Each spinning pad of a robot mop hangs on a stem that turns it at 180 rpm and slides up and down by 13 mm. Measured from the stem's upper end: the first 8 mm run directly in a one-way roller clutch for a 6 mm shaft; a 2 mm cross pin at 28.5 mm takes the drive, up to 0.6 N m; a plastic gear with a 6.2 mm bore guides the stem just below the pin and is fitted over the lower end. At 50 mm the stem ends against a magnet in the pad's disc, at the bottom of a hexagonal socket 5.22 mm across flats and 5.5 mm deep. The owner pulls the disc off by hand. It all works in splashes of warm water, and we use 200,000 a year.

The clutch's rollers run on the stem itself, so its surface must be hard and round, while the magnet needs a steel that it attracts. Austenitic stainless fails on both counts. A low-carbon steel, C10C, can be cold headed, then case hardened and ground centreless to 6 mm; nickel plating keeps off the water below the clutch. The top 10 mm stay bare, in the clutch's grease, because plating there would flake under the rollers.

Heading forms the hexagon without cutting, which pays at 200,000 a year. It is 5 mm across flats and 6 mm long, so the tip reaches the magnet before the shoulder meets the disc. Across its corners it measures 5.8 mm, less than the round part, so the gear slips over it in assembly.

The 2 mm cross hole is drilled before hardening. In the full 6 mm section, 0.6 N m gives 16 × 600 / (π × 6³) = 14 MPa; even several times that at the hole is harmless for this steel.

The upper end has a chamfer of 0.5 mm. A sharp edge would catch the clutch's rollers as the stem is pushed in; the chamfer narrows the end to 5 mm, so that it enters between them and spreads them. The rollers start behind the cup's lip and the cage's rim, more than 0.5 mm in, and so still run on the full 6 mm.

The model, in CadQuery:

```python
"""Mop stem. z points down, and the stem's upper end is at z = -1."""

import math

import cadquery as cq

WALL = 2.0
PAD_THICK = 6.0
MOP_FACE = 52.0
RAMP_Z = 28.7
MOP_PRESS = 3.0
HUB_SINK = 2.0
STEM_D, STEM_Z, STEM_HEX, CROSS_PIN_Z = 6.0, (-1.0, MOP_FACE + MOP_PRESS - PAD_THICK - WALL + HUB_SINK), 5.0, RAMP_Z - 1.2

stem = cq.Workplane("XY", origin=(0, 0, STEM_Z[0])).circle(STEM_D / 2).extrude(STEM_Z[1] - 6 - STEM_Z[0])
hexagon = (
    cq.Workplane("XY", origin=(0, 0, STEM_Z[1] - 6))
    .polygon(6, STEM_HEX / math.cos(math.pi / 6))
    .extrude(6)
)
cross_pin = cq.Workplane("YZ", origin=(-4, 0, CROSS_PIN_Z)).circle(1).extrude(8)

result = (
    stem.union(hexagon)
    .cut(cross_pin)
    .faces("<Z")
    .edges()
    .chamfer(0.5)  # leads the upper end in between the clutch's rollers
)
```
